At the patient's end of a bed-top knee exerciser, a cover hides the hip bearings and the floor tray. X counts from the hip axis (the foot end is negative), Y from the centreline, Z from the bed.
- Tray: X −200 to 20, widest at Y ±156 between X −110 and −72. Hipward of X −34 it keeps within Y ±102, and between Y ±32 its hip edge is cut back to X −8, from where it slants out to X 20 at Y ±70.
- Bearing cheeks: up to Y ±101 and Z 45, X −62 to 14.
- On the hip axis, at Z 26, a 20 mm bush passes out through each side. Swinging heads 28 mm across start at Y ±111.
- From each head a telescopic tube, up to 23 mm across, runs footward at Y ±122, never lower than 18° above level.
- Between the tubes, a plate under the thigh swings with them over the cover. It comes down to Z 107, and its tongue, 100 mm wide, to Z 101; leave 25 mm under it for fingers.
- A beam 132 × 52 mm with half-round sides, middle at Z 40, enters from the foot side.
- A moving post, 34 mm wide with its guards, comes along the beam's top to X −133; leave 25 mm round it for fingers.
- Footward face: 12 mm socket at Y −82, Z 42.
- The cover goes on from above; it is wiped with disinfectant.
- Four screws hold it, up through the tray into separate blocks glued inside its end walls, at X 13, Y ±76 and X −193, Y ±84.
- Needed: 300 a year.

The tray is wider than the space between the swinging heads, and that decides the shape. A narrow body stays inside Y ±111, and a low wing on each side reaches out over the tray. The wings start footward of the heads, and their tops rise toward the foot at about the tubes' lowest angle, so the tubes swing clear.

The shell is vacuum formed in ABS to a 3 mm wall, with 4° of draft and round edges throughout; the wings' roots have a 9 mm radius. That gives this double-curved form from one tool, and a router cuts the openings.

The bay over the beam is 90 mm wide and ends at X −106. That leaves 28 mm beside the post's guards and 27 mm ahead of the post. Notches 24 mm wide clear the 20 mm bushes. They and the beam's opening run down to the rim, so the shell drops on from above. Over the beam the top dips to a channel at Z 71, between higher shoulders at Z 82. That leaves 30 mm under the thigh plate's tongue and 25 mm under the rest of the plate.

The model, in FreeCAD:

```python
"""Hip shell."""

import FreeCAD as App
import Part
from FreeCAD import Vector
from math import atan2, cos, radians, sin, tan

NEAR, FAR = -1, 1
SIDES = (NEAR, FAR)
HIP_Z = 26
THIGH_Y = 122
HEAD_W = 22
HEAD_Y = THIGH_Y - HEAD_W / 2  # its inner face
BEAM_Z = 40
BEAM_R = 26
BEAM_FLAT_Y = 40
BEAM_TOP = BEAM_Z + BEAM_R
SHELL_WALL = 3
SHELL_RIM = 3
SHELL_DRAFT = 4
SHELL_EDGE_R = 8
BEAM_PLAY = 1
HIP_PLAN, HIP_HEIGHT, HIP_CORNER_R = [(27, 110), (-207, 106)], 82, 14
TOE_SLOPE = [(26, 38), (-12, 82)]  # x, z
SCOOP_X, SCOOP_R, SCOOP_LEAN = 2, 80, 27
WING_PLAN = [(-24, 135), (-66, 168), (-116, 167), (-162, 146), (-203, 108)]
WING_CORNERS, WING_EDGE_R, WING_ROOT_R = (16, 16, 100, 100, 22), 6, 9
WING_TOP = [(-260, 66), (-125, 21), (20, 19)]  # x, z
CHANNEL_Y, CHANNEL_END, CHANNEL_FLOOR, CHANNEL_R = 70, -56, 71, 4.5
HIP_BAY, HIP_BAY_W, HIP_BAY_R = (-220, -106), 90, 10  # open over the beam: post and guards stay 25 from its edges
AXLE_NOTCH, SENSOR_AT, SENSOR_HOLE_D = 24, (-82, 42), 12

X_AXIS, Z_AXIS = Vector(1, 0, 0), Vector(0, 0, 1)


def both_halves(half):
    return half + [(x, -y) for x, y in reversed(half)]


def outline(points, radii, inset=0, z=0):
    """A counterclockwise outline with round corners (radius 0: sharp), drawn in by inset."""
    points = [Vector(x, y, z) for x, y in points]
    corners = []
    for i, (corner, radius) in enumerate(zip(points, radii)):
        before = (corner - points[i - 1]).normalize()
        after = (points[(i + 1) % len(points)] - corner).normalize()
        n1, n2 = Vector(-before.y, before.x, 0), Vector(-after.y, after.x, 0)  # into the outline
        inward = (n1 + n2) * (1 / (1 + n1.dot(n2)))
        if not radius:
            point = corner + inward * inset
            corners.append((point, None, point))
            continue
        side = 1 if before.cross(after).z > 0 else -1  # -1: a hollow corner
        centre = corner + inward * (side * radius)
        reach = side * radius - inset
        first = n1 * -1 if side > 0 else n2
        angle = atan2(first.y, first.x)
        arc = Part.Circle(centre, Z_AXIS, abs(reach)).toShape(angle, angle + before.getAngle(after))
        corners.append((centre - n1 * reach, arc, centre - n2 * reach))
    edges = []
    for i, (start, arc, end) in enumerate(corners):
        edges.append(Part.makeLine(corners[i - 1][2], start))
        if arc:
            edges.append(arc)
    return Part.Wire(edges)


def skyline(points, radius, inset):
    """All that lies under a line of three points with a round corner, drawn in by inset."""
    ground = [(points[0][0], -50), (points[-1][0], -50)]
    face = Part.Face(outline(ground + points[::-1], [0, 0, 0, radius, 0], inset))
    face = face.rotated(Vector(), X_AXIS, 90).translated(Vector(0, 200, 0))
    return face.extrude(Vector(0, -400, 0))


def drafted(points, radii, inset, height, draft=SHELL_DRAFT):
    top_inset = inset + height * tan(radians(draft))
    return Part.makeLoft([outline(points, radii, inset), outline(points, radii, top_inset, height)], True, True)


def middle(edge):
    return edge.valueAt(edge.getParameterByLength(edge.Length / 2))


def creases(part):
    """The edges above the floor at which two faces meet at an angle."""
    found = []
    for edge in part.Edges:
        if edge.Degenerated:
            continue
        point = middle(edge)
        if point.z <= 1:
            continue
        normals = [face.normalAt(*face.Surface.parameter(point)) for face in part.ancestorsOfType(edge, Part.Face)]
        if normals[0].dot(normals[-1]) < 0.99:
            found.append(edge)
    return found


def hip_body(inset):
    """The hip shell as a solid: two toes with a scoop between, a wing each side, a channel over the beam."""
    walls = drafted(both_halves(HIP_PLAN), [HIP_CORNER_R] * 4, inset, HIP_HEIGHT + 5)
    (x0, z0), (x1, z1) = TOE_SLOPE
    ridge = skyline([(-230, HIP_HEIGHT), (x1, z1), (x0 + (x0 - x1) / 2, z0 + (z0 - z1) / 2)], 45, inset)
    lean = radians(SCOOP_LEAN)
    scoop_axis = Vector(-sin(lean), 0, cos(lean))
    scoop_at = Vector(SCOOP_X + SCOOP_R / cos(lean), 0, 0)
    scoop = Part.makeCylinder(SCOOP_R + inset, 400, scoop_at - scoop_axis * 200, scoop_axis)

    wing_walls = drafted(both_halves(WING_PLAN), WING_CORNERS + WING_CORNERS[::-1], inset, 55)
    wing = skyline(WING_TOP, 120, inset).common(wing_walls)
    wing = wing.makeFillet(WING_EDGE_R - inset, creases(wing))

    channel_plan = both_halves([(CHANNEL_END, CHANNEL_Y), (CHANNEL_END - 200, CHANNEL_Y)])
    channel = drafted(channel_plan, [16] * 4, -inset, 30, -SHELL_DRAFT)
    channel = channel.makeFillet(CHANNEL_R + inset, [e for e in channel.Edges if e.BoundBox.ZMax < 0.01])
    channel.translate(Vector(0, 0, CHANNEL_FLOOR - inset))

    body = ridge.common(walls).cut(scoop)
    body = body.makeFillet(SHELL_EDGE_R - inset, creases(body))
    body = body.cut(channel)
    body = body.makeFillet(CHANNEL_R - inset, creases(body))
    body = body.fuse(wing).removeSplitter()
    roots = [e for e in creases(body) if 95 < abs(middle(e).y) < HEAD_Y and middle(e).z < 60]
    return body.makeFillet(WING_ROOT_R + inset, roots)


def arch(width, top, radius):
    """An upright opening across X, open to the floor."""
    points = [(-width / 2, -10), (width / 2, -10), (width / 2, top), (-width / 2, top)]
    return Part.Face(outline(points, [0, 0, radius, radius])).rotated(Vector(), X_AXIS, 90)


def beam_notch():
    """The opening for the beam in a shell, open to the floor."""
    radius = BEAM_R + BEAM_PLAY
    notch = arch(2 * (BEAM_FLAT_Y + radius), BEAM_Z + radius, radius).rotated(Vector(), Z_AXIS, 90)
    return notch.translated(Vector(HIP_PLAN[1][0] - 2, 0, 0)).extrude(Vector(14, 0, 0))


def axle_notch(s):
    notch = arch(AXLE_NOTCH, HIP_Z + AXLE_NOTCH / 2, AXLE_NOTCH / 2 - 1)
    return notch.translated(Vector(0, s * HEAD_Y, 0)).extrude(Vector(0, -s * 10, 0))


def hip_bay():
    points = both_halves([(HIP_BAY[1], HIP_BAY_W / 2), (HIP_BAY[0], HIP_BAY_W / 2)])
    return Part.Face(outline(points, [HIP_BAY_R] * 4, 0, BEAM_TOP)).extrude(Vector(0, 0, 20))


def sensor_hole():
    """A plain hole, square to the drafted back wall."""
    y, z = SENSOR_AT
    lean = radians(SHELL_DRAFT)
    out = Vector(-cos(lean), 0, sin(lean))
    socket = Vector(HIP_PLAN[1][0] + z * tan(lean), y, z)
    return Part.makeCylinder(SENSOR_HOLE_D / 2, 7, socket - out * 5, out)


outside, inside = hip_body(0), hip_body(SHELL_WALL)
shell = outside.cut(inside)
shell = shell.cut(Part.makeBox(400, 500, 20 + SHELL_RIM, Vector(-300, -250, -20)))
shell = shell.cut(beam_notch())
for s in SIDES:
    shell = shell.cut(axle_notch(s))
shell = shell.cut(hip_bay())
shell = shell.cut(sensor_hole())

result = shell
Part.show(result)
```
